This handle works an enclosed switch by hand and also pushes a safety hook sideways. Quantity: 2,000 a year, used indoors.

The datum is the pivot axis, with z up from the enclosure's top face. Seen from above, the pointer stands 15° anticlockwise of the x axis at ON and 15° clockwise at OFF. The handle lies on a plate whose top is at z 3.5, and two M5 screws hold it there, 10 mm either side of the axis on the pointer line. That plate has an upright tab behind the pivot; stay clear of it beyond 28 mm from the axis.

The hook's flat face looks along +x and covers y 55 to 93 and z 12 to 43. At ON the handle must hold this face at x 36.6 against 8 N. At OFF it must let the face return to x 50.6. Screw heads reach z 8.2 from y 73 onward. Allow for a hand force of 110 N at 110 mm.

One piece of 2.5 mm S355 plate, laser-cut and bent, does both jobs. The lower level is the pointer and grip, which runs out to 120 mm from the pivot. Two bends lift a side arm to z 20.5 to 23, above the screw heads and level with the hook's face.

The arm ends in a nose of 4 mm radius, centred 57 mm along the pointer and 56 mm across it. At ON its side lies at 57 cos 15° − 56 sin 15° − 4 = 36.6 mm, where the hook must be. At OFF it has moved to 65.5 mm, so the hook returns freely. The round nose slides on the flat face as the angle changes.

Just beyond the side arm, 93 mm out, the grip is 21 mm wide. The hand bends it there with 110 × 17 = 1.9 Nm, about 10 MPa. The rear edge stops 27 mm behind the axis, clear of the tab. Zinc plating suits indoor use.

CAD program (FreeCAD, mm):

```python
"""Handle."""

import math
import FreeCAD as App
import Part
from FreeCAD import Vector

PLATE = 2.5
PIVOT_SCREWS = [(-10, 0), (10, 0)]
PIVOT_TOP = 1
NOSE, NOSE_R, HANDLE_TOP = (57, 56), 4, 23


def turned(point, angle, about=(0, 0)):
    c, s = math.cos(math.radians(angle)), math.sin(math.radians(angle))
    return about[0] + point[0] * c - point[1] * s, about[1] + point[0] * s + point[1] * c


def outline(*corners):
    """A polygon; a third number rounds that corner."""
    points = [Vector(c[0], c[1], 0) for c in corners]
    arcs, ends = [], []
    for i, corner in enumerate(corners):
        point = points[i]
        if len(corner) == 2:
            arcs.append(None)
            ends.append((point, point))
            continue
        radius = corner[2]
        before = (points[i - 1] - point).normalize()
        after = (points[(i + 1) % len(points)] - point).normalize()
        half = before.getAngle(after) / 2
        start = point + before * (radius / math.tan(half))
        end = point + after * (radius / math.tan(half))
        middle = point + (before + after).normalize() * (radius / math.sin(half) - radius)
        arcs.append(Part.Arc(start, middle, end).toShape())
        ends.append((start, end))
    edges = []
    for i, arc in enumerate(arcs):
        if arc:
            edges.append(arc)
        edges.append(Part.LineSegment(ends[i][1], ends[(i + 1) % len(ends)][0]).toShape())
    return Part.Face(Part.Wire(edges))


level, web = PIVOT_TOP + PLATE, 15

plate = outline((-27, -28, 24), (82, -33, 1.5), (85, -12, 2), (104, -12, 5), (120, 0, 2), (104, 9, 5), (93, 9), (93, 5), (58, 5), (58, 13, 1), (5, 28, 20), (-27, 28, 20))
plate.translate(Vector(0, 0, level))
plate = plate.extrude(Vector(0, 0, PLATE))
for x, y in PIVOT_SCREWS:
    plate = plate.cut(Part.makeCylinder(5.3 / 2, PLATE + 2, Vector(x, y, level - 1)))

# The section of the bent sheet, with y and z as its axes
near, far = web - PLATE / 2, web + PLATE / 2
sheet = outline(
    (0, level),
    (far, level, 2 * PLATE),
    (far, HANDLE_TOP - PLATE, PLATE),
    (25, HANDLE_TOP - PLATE),
    (25, HANDLE_TOP),
    (near, HANDLE_TOP, 2 * PLATE),
    (near, level + PLATE, PLATE),
    (0, level + PLATE),
)
to_yz = App.Placement(Vector(61, 0, 0), App.Rotation(Vector(1, 1, 1), 120))
sheet = sheet.transformed(to_yz.toMatrix()).extrude(Vector(32, 0, 0))

# the nose pushes the safety hook sideways
nose = outline((61, 25), (93, 25), (93, 37, 8), (76, 53, 10), turned((NOSE_R, 0), 70, NOSE), turned((NOSE_R, 0), 230, NOSE), (61, 47.5, 3))
nose.translate(Vector(0, 0, HANDLE_TOP - PLATE))
nose = nose.extrude(Vector(0, 0, PLATE))
nose = nose.fuse(Part.makeCylinder(NOSE_R, PLATE, Vector(NOSE[0], NOSE[1], HANDLE_TOP - PLATE))).removeSplitter()

handle = plate.fuse(sheet).removeSplitter()
handle = handle.fuse(nose).removeSplitter()

result = handle
Part.show(result)
```
